The thumb needs a smooth, warm touch point on the end of a steel latch arm, which it swings sideways with wet fingers. The arm is 1.52 mm thick and ends in a round pad of 6.7 mm radius with a 4.2 mm hole at its centre, which is the datum; under the pad there is 1.1 mm of room before a handle passes below. It must not come off under 50 N pushed down or sideways, nor in a dishwasher at 70 °C, and 200,000 are needed a year.

I mould it in PP, which stands the washing and can be formed with heat, so no screw or glue is needed.

The cap is a low dome, 10.4 mm across and 2.2 mm high, with a rounded edge. It leaves 1.5 mm of steel showing all round, and the thumb pushes on its 1.3 mm rim.

A 4 mm peg goes through the arm. It is moulded 1.9 mm longer than the sheet is thick and staked into a head 6 mm across and 0.7 mm high. That head overlaps the hole by 0.9 mm all round and stays within the 1.1 mm below. The peg has a 2 mm bore, which leaves a 1 mm wall: it softens evenly under the staking tool and avoids a sink mark in the dome.

CAD program (FreeCAD, mm):

```python
"""Thumb button."""

import math

import FreeCAD as App
import Part
from FreeCAD import Vector

EDGE_R = 0.5
LATCH_T = 1.52
BUTTON_D, BUTTON_RIM, BUTTON_H = 10.4, 1.3, 2.2
PEG_D = 4
PEG_BORE = 2
STAKE_D = 6
STAKE_H = 0.7


def dome(radius, rim, top):
    """Midpoint of the arc that leaves (0, top) level and ends at (radius, rim)."""
    rise = top - rim
    arc_r = (radius**2 + rise**2) / (2 * rise)
    half_angle = math.asin(radius / arc_r) / 2
    return arc_r * math.sin(half_angle), top - arc_r * (1 - math.cos(half_angle))


staked = True

mid_x, mid_z = dome(BUTTON_D / 2, BUTTON_RIM, BUTTON_H)
apex = Vector(0, 0, BUTTON_H)
rim = Vector(BUTTON_D / 2, 0, BUTTON_RIM)
arc = Part.Arc(apex, Vector(mid_x, 0, mid_z), rim).toShape()
sides = Part.makePolygon([rim, Vector(BUTTON_D / 2, 0, 0), Vector(0, 0, 0), apex])
profile = Part.Face(Part.Wire([arc] + sides.Edges))
cap = profile.revolve(Vector(0, 0, 0), Vector(0, 0, 1), 360)
rim_edges = [e for e in cap.Edges if all(abs(v.Z - BUTTON_RIM) < 1e-6 for v in e.Vertexes)]
cap = cap.makeFillet(EDGE_R, rim_edges)

tail_d, tail_h = (STAKE_D, STAKE_H) if staked else (PEG_D, STAKE_H * (STAKE_D**2 - PEG_BORE**2) / (PEG_D**2 - PEG_BORE**2))
peg = Part.makeCylinder(PEG_D / 2, LATCH_T, Vector(0, 0, -LATCH_T))
tail = Part.makeCylinder(tail_d / 2, tail_h, Vector(0, 0, -LATCH_T - tail_h))
bore = Part.makeCylinder(PEG_BORE / 2, LATCH_T + tail_h, Vector(0, 0, -LATCH_T - tail_h))

result = cap.fuse(peg).fuse(tail).cut(bore).removeSplitter()
Part.show(result)
```
